A small towing drone carries a flag or strobe on deck, so that boats see it. We need the holder. The lamp or staff has a round foot 41 mm across and 24 mm long, put in and pulled out by hand.

The hull is HDPE with a 4 mm wall. Its deck has a coned seat ready for the holder: 60 mm across at the deck's surface, narrowing at 45° toward 50 mm at 5 mm down, so that the cone goes through the whole wall and leaves it at about 52 mm. The datum is the deck's surface on the seat's axis, which is vertical.

No water may get into the hull through the holder or round it, even when waves break over the deck. It lives in salt, sand and sun. Nothing may stand above the deck, where line could catch. We build 300 a year.

The holder has to be watertight for good, so I make it a blind cup in the hull's own HDPE and fuse it into the seat. A glued joint wouldn't hold on polyethylene, and a gasket would need screws through the deck.

It is turned from bar. The outside has the seat's 45° cone, so one push along the axis presses the whole seam. The rim is 59.2 mm across and ends in a 0.4 mm upright edge instead of a feather. Below the cone the body is 49.6 mm across and passes the seat's 52 mm inner edge with about 1.2 mm all round, so it doesn't jam before the cone seats.

The well is 42 mm across and 24.5 mm deep, which gives the foot 1 mm of play across and 0.5 mm in depth. That leaves a 3.8 mm wall and a 4 mm floor, close to the hull's own thickness. The mouth has a 1 mm radius for the foot to slide over. A 1 mm chamfer at the bottom leads the cup into the hole.

The bare cup doesn't hold the foot: with 1 mm of play, a wave or a roll can throw the lamp out, and boats no longer see the craft. So I supply three strips of self-adhesive EPDM foam with each cup, 10 mm wide, 20 mm long and 1 mm thick. They are stuck upright on the foot, evenly round it, because their glue wouldn't hold on the cup's polyethylene. The 0.5 mm gap squeezes them to half. At about 0.06 MPa and a friction of 0.5 they hold 3 x 200 x 0.06 x 0.5 = 18 N, which a hand still overcomes, and air and water pass between them. Foam that stays squeezed loses its spring, so the lamp is stored out of the cup, and the strips are replaced when the foot goes in loosely.

The model, in CadQuery:

```python
"""Deck well. From the deck: a blind cup for the angler's flag or strobe. Fused into the deck's coned seat"""

import math
import cadquery as cq

WALL = 4
WELL_D = 42  # leaves 0.5 round the 41 mm foot, for the foam strips on it that grip the cup
WELL_EDGE = 1
WELL_SEAT = (50, 45)
CONE_DEPTH = 5
CONE_PLAY = 0.4
WELL_DEPTH = 24.5
WELD_LEAD = 1
EDGE = 0.4


def seat_radius(seat, z):
    hole, angle = seat
    return hole / 2 + (CONE_DEPTH + z) * math.tan(math.radians(angle))


def seat_profile(seat):
    """(r, z) of a piece in that seat, from its body up the cone to z = 0."""
    foot = -CONE_DEPTH - CONE_PLAY / 2 / math.tan(math.radians(seat[1]))
    return [(seat_radius(seat, foot), foot), (seat_radius(seat, -EDGE), -EDGE), (seat_radius(seat, -EDGE), 0)]


cone, floor = seat_profile(WELL_SEAT), -WELL_DEPTH - WALL

result = (
    cq.Workplane("XZ")
    .polyline([(0, floor), (cone[0][0], floor), *cone, (0, 0)])
    .close()
    .revolve(360, (0, 0), (0, 1))
    .faces("<Z")
    .edges()
    .chamfer(WELD_LEAD)
    .faces(">Z")
    .workplane(origin=(0, 0, 0))
    .hole(WELL_D, WELL_DEPTH)
    .faces(">Z")
    .edges(cq.selectors.RadiusNthSelector(0))
    .fillet(WELL_EDGE)
)
```
